This conductor carries the moving contact of a vacuum bottle out through a bellows to a flexible shunt. Lengths run from the contact's back, in mm, with the bottle open.

- The contact has a central recess 12.1 wide and 2.1 deep.
- A shield of 0.91 sheet and then the bellows, both of 30 bore, are brazed on behind the contact. The bellows' wall is 0.12 thick and must never be twisted.
- A plastic guide, 24.2 in bore and 21.2 across two flats, has its flats from 52.8 to 71.8.
- The shunt lies on the end face at 92. An M10 stud reaches 15.5 in and is tightened with 20 N·m.
- The stem moves 8 to close, and may overshoot by 1.5 on opening.
- Contact wear of 2 must be visible from outside.
- 720 A continuously; brazed in vacuum.
- Three per contactor, 1,200 a year.

This part is turned from oxygen-free copper, which conducts well and can be brazed in vacuum without gassing.

The shank is 24 mm in diameter. Its tightest section, at the wear line over the M10 hole, still has about 335 mm²: 720 / 335 = 2.1 A/mm².

At the contact end a 12 mm spigot centres the contact, a 36 mm head backs it, and a 29.9 mm step centres shield and bellows for brazing.

Two flats, 21 mm across, run in the guide and stop the stem from turning. A spanner on them also takes the stud's 20 N·m, which would otherwise twist the bellows. They begin at 47 mm, 5.8 below the guide's flats, so an overshoot of 1.5 does not jam.

The thread is 19 mm deep, because copper is soft and the stud needs its full 15.5.

A fine groove at 81.8 mm sinks level with the guide's top when the closed contacts have lost 2 mm.

The model, in OpenSCAD:

```openscad
// Moving stem. From the back of its contact; the step on its head centres shield and bellows.

$fn = 96;

STRIP = 4.76;
THREAD = 10;
THREAD_PITCH = 1.5;
TAP_DRILL = 8.5;
GAP = 8;
STEM_D = 24;
STEM_FOOT = [36, 6];  // diameter, height
STEM_HEAD = [36, 3];
SPIGOT = [12, 2];
CAP_H = 10;
CERAMIC_L = 96;
CONTACT_T = 6;
FIXED_STEM_L = 38;
MOVING_STEM_L = 92;
SHIELD_T = 0.91;
BRAZE_PLAY = 0.1;
BELLOWS_BORE = 30;
BELLOWS_PILOT = [BELLOWS_BORE - BRAZE_PLAY, 3];
GUIDE_FLANGE = [48, 3];
GUIDE_SEAT_T = STRIP;
MOVING_THREAD_L = 19;
// open, they run on 5.8 under the guide's, and the stem overshoots by 1.5;
// closed, 9 stand over the guide's screws for a spanner
STEM_FLATS = 21;
STEM_FLATS_L = 45;
// closed, the stem's wear line sinks to the guide when the contacts have lost so much
CONTACT_WEAR = 2;
WEAR_LINE = [0.5, 0.3];  // width, depth
BOTTLE_TOP = STEM_FOOT[1] + 2 * CAP_H + CERAMIC_L;
GUIDE_Z = BOTTLE_TOP + GUIDE_SEAT_T;
MOVING_STEM_Z = FIXED_STEM_L + 2 * CONTACT_T + GAP;
STEM_STEP = STEM_HEAD[1] + SHIELD_T + BELLOWS_PILOT[1];
WEAR_LINE_Z = GUIDE_Z + GUIDE_FLANGE[1] + GAP + CONTACT_WEAR - MOVING_STEM_Z;
SIDES = [-1, 1];
STEM_ROUNDING = 0.5;
eps = 0.01;

// The room of a tapped hole along z: the tap drill goes two pitches deeper and ends in its point.
module blind_thread(thread, length) {
    core = TAP_DRILL / 2;
    floor_z = length + 2 * THREAD_PITCH;
    rotate_extrude()
        polygon([
            [0, -eps], [thread / 2, -eps], [thread / 2, length],
            [core, length], [core, floor_z], [0, floor_z + 0.6 * core]
        ]);
}

module stem_body() {
    pilot = BELLOWS_PILOT[0] / 2;
    r = STEM_ROUNDING;
    rotate_extrude()
        polygon(concat(
            [
                [0, -SPIGOT[1]], [SPIGOT[0] / 2, -SPIGOT[1]], [SPIGOT[0] / 2, 0],
                [STEM_HEAD[0] / 2, 0], [STEM_HEAD[0] / 2, STEM_HEAD[1]],
                [pilot, STEM_HEAD[1]], [pilot, STEM_STEP], [STEM_D / 2, STEM_STEP]
            ],
            [for (a = [0 : 7.5 : 90])
                [STEM_D / 2 - r + r * cos(a), MOVING_STEM_L - r + r * sin(a)]],
            [[0, MOVING_STEM_L]]
        ));
}

module wear_line() {
    rotate_extrude()
        translate([STEM_D / 2 - WEAR_LINE[1], WEAR_LINE_Z - WEAR_LINE[0] / 2])
            square([STEM_D / 2, WEAR_LINE[0]]);
}

module flats() {
    for (s = SIDES)
        translate([s * (STEM_FLATS + STEM_D) / 2, 0, MOVING_STEM_L - STEM_FLATS_L / 2 + eps / 2])
            cube([STEM_D, STEM_D, STEM_FLATS_L + eps], center = true);
}

difference() {
    stem_body();
    wear_line();
    flats();
    translate([0, 0, MOVING_STEM_L])
        rotate([180, 0, 0])
            blind_thread(THREAD, MOVING_THREAD_L);
}
```
